We need a panel that closes the front of a bench instrument, 620 mm wide. Take x backwards from the front face, y from the right side and z up from the bench.

The edges of the side walls stand at x 2. Below z 44 they run back at 45° to the cabinet floor, which starts at x 33 and has its underside at z 15. At the upper edge a lip of the cabinet's top hangs behind the panel, its face at x 2, flat from z 198 to 220.

M4 threads wait in three places:
- in the lip: z 209, y 103, 310 and 517
- beside the walls: x 2, z 170, y 16 and 604
- in the floor, reached from below: x 50, y 103, 250 and 517

The panel carries no weight. It meets splashes of water and ethanol, covers mains wiring and must be earthed. Service staff take it off with tools. Yearly need: 300.

One sheet of 2 mm DC01 steel, laser cut and folded, covers the face, the sloping chin and the front of the floor. A joint at the chin would only add a gap for splashes. At 620 mm wide it also hides the cut edges of both side walls.

The chin follows the walls at 45°. Behind it the sheet turns level under the floor and runs back to x 62. That leaves 9.7 mm of steel behind the holes at x 50. This flange lies 13 mm above the bench, so 3.1 mm screw heads still clear it by 9.9 mm.

The upper edge stops at z 220, where the lip behind it is still flat. The eight screw holes are 4.5 mm, which gives M4 screws 0.25 mm of play all round to take up folding errors. A 4 mm hole at y 360, z 120 takes a pressed earth stud. Powder coat protects the steel from splashes.

The model, in OpenSCAD:

```openscad
// Front panel.

$fn = 96;

WIDTH = 620;
T = 2;
BASE = 15;  // height of the feet
NOSE = BASE + 205;
CHIN = 31;
LIP = 22;
RAIL_Y = [103, 310, 517];
CLEAT_HOLE = 14;
eps = 0.1;

FRONT_LINE = [[2 * CHIN, BASE - T / 2], [CHIN, BASE - T / 2], [T / 2, BASE + CHIN - T], [T / 2, NOSE]];
WALLS = [T + CLEAT_HOLE, WIDTH - T - CLEAT_HOLE];

// [y, z] on the front face
STUD = [360, 120];
FRONT_SCREWS = [for (y = RAIL_Y) [y, NOSE - LIP / 2]];
CORNER_SCREWS = [for (y = WALLS) [y, NOSE - 50]];
// [x, y] on the underside
CHIN_SCREWS = [for (y = [103, 250, 517]) [CHIN + 19, y]];


// The area behind the middle line, carried on past both ends of the sheet
// and set in by the bend radius.
module bend_core(t) {
    far = 2 * NOSE;
    offset(delta = -1.5 * t)
        polygon(concat([[far, BASE - T / 2]], FRONT_LINE, [[T / 2, far], [far, far]]));
}

// Section of folded sheet about its middle line; the inside radius is one thickness.
module strip(t) {
    intersection() {
        difference() {
            offset(r = 2 * t) bend_core(t);
            offset(r = t) bend_core(t);
        }
        translate([-1, 0]) square([2 * CHIN + 1, NOSE]);
    }
}

module front_holes(places, d) {
    for (p = places)
        translate([-eps, p[0], p[1]])
            rotate([0, 90, 0])
                cylinder(d = d, h = T + 2 * eps);
}

module chin_holes(places, d) {
    for (p = places)
        translate([p[0], p[1], BASE - T - eps])
            cylinder(d = d, h = T + 2 * eps);
}


difference() {
    translate([0, WIDTH, 0])
        rotate([90, 0, 0])
            linear_extrude(height = WIDTH)
                strip(T);
    front_holes(concat(FRONT_SCREWS, CORNER_SCREWS), 4.5);
    chin_holes(CHIN_SCREWS, 4.5);
    front_holes([STUD], 4);
}
```
